A technician must be able to lift this shaft, with the three rubber-tyred hubs it carries, out of a paper folder without moving either side frame. From the machine's middle, the hubs (12 mm bore, 24 mm long, each held by an M4 set screw) have their tyres centred at 0 and 26 mm each way; the near end runs in a fixed bush of 8 mm bore whose inner end is at 165 mm, and on the far side a driven stub of 12 mm diameter ends at 125 mm, joined to this shaft by a separate 12 mm bore sleeve that covers 97 to 141 mm. M4 set screws hold the sleeve to the shaft at 105 mm and to the stub at 133 mm; with both undone it can be slid clear of the stub. The paper pushes up on the tyres with about 11 N, the drive gives at most 0.6 N·m, and 1,500 shafts are wanted a year.

The shaft can only leave by sliding away from the near bush and then rising, so the journal must be shorter than the free space at the other end. I make the journal 10 mm long and end the shaft at 113 mm, which leaves 12 mm before the stub. Slid over, the journal is clear of its bush and the shaft lifts out. The sleeve still covers 16 mm of it in use.

The body is 12 mm bright bar in free-cutting steel. As bought it may measure a full 12 mm, and zinc adds to that, so it is ground to 11.95 mm all along. The ends and a groove are turned, then it is zinc plated: 0.005 mm of zinc makes the body 11.96 mm across, so that hubs and sleeve slide on. The load is small: 11 N in mid-span bends it about 0.04 mm, and 0.6 N·m twists the body with under 2 MPa.

The near journal is 7.95 mm, with its shoulder 0.2 mm short of the bush. All ends that enter a bore are chamfered by 0.5 mm. There are no flats or keyways, so the hubs can be set anywhere. But on a plain shaft the sleeve's set screw raises a burr, which can take up the 0.04 mm of play and keep the sleeve from sliding back; the shaft then can't be lifted out. So that screw bears in a groove 11 mm in diameter, centred at 105 mm: its floor lies 0.48 mm below the surface, and the burr stays down there. The groove is 5 mm wide, so that an M4 screw 0.5 mm out of place still misses its rims, which are deburred. In the groove 0.6 N·m gives 2.3 MPa, which is still little. The stub needs the same groove, centred at 133 mm, or a burr there can hold the sleeve too; I ask the stub's designer for it.

The model, in CadQuery:

```python
"""Feed shaft."""

import cadquery as cq

OUTER = 179
PLAY = 0.2
JOURNAL = 7.95
SHAFT_D = 11.96
BUSH_L = 14
SPLIT = 119
SPLIT_GAP = 12
NEAR_JOURNAL = 10
SCREW_AT = 105
GROOVE_W = 5
GROOVE_D = 11

shoulder = OUTER - BUSH_L - PLAY
end = SPLIT - SPLIT_GAP / 2  # An end that goes into the coupling.

# The coupling's set screw bears in this groove, so that its burr can't hold the coupling.
groove = (
    cq.Workplane("XY", origin=(0, 0, SCREW_AT - GROOVE_W / 2))
    .circle(SHAFT_D / 2 + 1)
    .circle(GROOVE_D / 2)
    .extrude(GROOVE_W)
)

result = (
    cq.Workplane("XY", origin=(0, 0, -shoulder))
    .circle(SHAFT_D / 2)
    .extrude(shoulder + end)
    .faces("|Z")
    .edges()
    .chamfer(0.5)
    .faces("<Z")
    .workplane()
    .circle(JOURNAL / 2)
    .extrude(NEAR_JOURNAL)
    .faces("<Z")
    .edges()
    .chamfer(0.5)
    .cut(groove)
)
```
